- The plate under a robot's moving head to which the gripper is fixed. A bracket on its front edge keeps the head level.
- Datum: centre of the underside; x right, y back, z up.
- Head above: flat, 100 x 72, with M6 threads at (±40, ±22).
- Gripper below: ISO 9409-1-50-4-M6, so pilot 31.5, four M6 on 50 and a 6 H7 pin hole at x 25. Its screws reach 9 mm in.
- Levelling bracket: its back face stands at y -69, because link screws swing in front of the head out to y -68.4. It takes 6 mm dowels at x 10 and 46 and M5 screws at x 21.5 and 34.5, all at z 7.
- Load: a 5 kg pack at 10 m/s² in any direction, and a reversing levelling moment of 15 Nm.
- Quantity: 120 a year.

The front edge has to reach y -69 to hold the levelling bracket clear of the link screws. The plate is kept symmetrical, which makes it 138 deep and 110 wide.

Every gram here is accelerated, so it is 6061-T6. A thickness of 14 gives the gripper's M6 screws their full 9 mm of thread and leaves 4 mm of metal above and below a 6 mm dowel in the edge.

The levelling moment reverses on every move, so that joint may have no play. Two dowels 36 apart take 15 / 0.036 = 420 N each. Their holes are reamed through flange and bracket together, clamped in a jig. The two then stay a pair and are replaced as a pair.

Screws into the head are countersunk from below, which leaves the gripper's face flat. The plate is milled from both sides, with the pilot bored right through.

With its pilot alone the plate would centre the gripper, but neither head, gripper nor bracket could be fixed to it. So it has four 6.6 holes for the head at (±40, ±22), countersunk to 13.4 from below. For the gripper it has four M6 threads right through at (±17.7, ±17.7) and the 6 H7 pin hole right through at (25, 0). For the bracket it has, in the front edge at z 7, two reamed 6 mm dowel holes 10 deep at x 10 and 46 and two M5 threads 12.5 deep at x 21.5 and 34.5.

The part in build123d (millimetres):

```python
"""Tool flange: the plate with its pilot, and its screw and dowel holes."""

from collections import defaultdict
from build123d import *

X, Y, Z = Vector(1, 0, 0), Vector(0, 1, 0), Vector(0, 0, 1)
CUT = Mode.SUBTRACT
FLANGE = (110, 138)
FLANGE_T = 14
TOOL_PILOT = 31.5
TOOL_BOLTS = 50  # ISO 9409-1-50-4-M6
HEAD_SCREWS = (40, 22)
LEVEL_DOWELS, LEVEL_SCREWS = (10, 46), (21.5, 34.5)  # x, along the front edge
SIDES = (-1, 1)
PITCH = {3: 0.5, 4: 0.7, 5: 0.8, 6: 1, 8: 1.25, 10: 1.5, 12: 1.75, 16: 2}
HOLES = defaultdict(list)  # by piece


class Hole:
    """kind: plain, ream, or tap (drawn at the thread's outside diameter); sink: the countersink's diameter."""

    def __init__(self, at, along, d, depth, kind="plain", sink=0):
        self.at, self.along, self.d, self.depth, self.kind, self.sink = at, along, d, depth, kind, sink


def spot(origin, z=Z, x=None):
    """A place: an origin, and the ways in which the piece's z and x point."""
    z = Vector(z).normalized()
    return Plane(Vector(origin), x_dir=x or (Y if abs(z.X) > 0.9 else X), z_dir=z).location


def rounded(*corners):
    """A sketch from corners (x, y) or (x, y, radius)."""
    with BuildSketch() as sketch:
        Polygon(*[c[:2] for c in corners], align=None)
        for x, y, *radius in corners:
            if radius and radius[0]:
                fillet(sketch.vertices().sort_by_distance((x, y, 0))[0], radius[0])
    return sketch.sketch


def panel(x0, x1, y0, y1, r=0):
    return rounded((x0, y0, r), (x1, y0, r), (x1, y1, r), (x0, y1, r))


def slab(sketch, z0, z1, mode=Mode.ADD, at=Location()):
    """Extrudes a sketch from z0 to z1."""
    extrude(at * Pos(0, 0, z0) * sketch, amount=z1 - z0, dir=Plane(at).z_dir, mode=mode)


def spun(points, at=Location()):
    """The solid of revolution about z of a half section (r, z)."""
    return Solid.revolve(Face(Wire.make_polygon([(r, 0, z) for r, z in points])), 360, Axis.Z).moved(at)


def turned(points, mode=Mode.ADD, at=Location()):
    add(spun(points, at), mode=mode)


def seat(d, face, floor, x=0, y=0, lead=0.5):
    """A bored seat from z = face to z = floor, with a lead-in."""
    way = 1 if floor > face else -1
    turned([(0, face), (d / 2 + lead, face), (d / 2, face + way * lead), (d / 2, floor), (0, floor)], CUT, Pos(x, y))


def drill(piece):
    """Cuts the holes listed for this piece in HOLES."""
    tools = []
    for h in HOLES[piece]:
        r, end, side = h.d / 2, h.depth, [(h.d / 2, 0)]
        if h.sink:
            side = [(h.sink / 2, 0), (r, h.sink / 2 - r)]
        if h.kind == "tap":
            side += [(r, end), (r - PITCH[h.d] / 2, end)]
            r, end = r - PITCH[h.d] / 2, end + 2 * PITCH[h.d]
        tools.append(spun([(0, 0), *side, (r, end), (0, end + 0.6 * r)], spot(h.at, h.along)))
    if tools:
        add(tools, mode=CUT, clean=False)


through, bolt = FLANGE_T + 2, TOOL_BOLTS / 8**0.5  # bolt: x and y of the gripper's screws
front, middle = -FLANGE[1] / 2, FLANGE_T / 2
HOLES["Tool flange"] = [
    *[Hole((a * HEAD_SCREWS[0], b * HEAD_SCREWS[1], 0), Z, 6.6, through, sink=13.44) for a in SIDES for b in SIDES],
    *[Hole((a * bolt, b * bolt, 0), Z, 6, through, "tap") for a in SIDES for b in SIDES],
    Hole((TOOL_BOLTS / 2, 0, 0), Z, 6, through, "ream"),  # the gripper's pin, H7
    *[Hole((x, front, middle), Y, 6, 10, "ream") for x in LEVEL_DOWELS],  # reamed together with the levelling bracket
    *[Hole((x, front, middle), Y, 5, 12.5, "tap") for x in LEVEL_SCREWS],
]

w, d = FLANGE
with BuildPart() as flange:
    slab(panel(-w / 2, w / 2, -d / 2, d / 2, 5), 0, FLANGE_T)
    seat(TOOL_PILOT, 0, FLANGE_T)
    drill("Tool flange")

result = flange.part
```
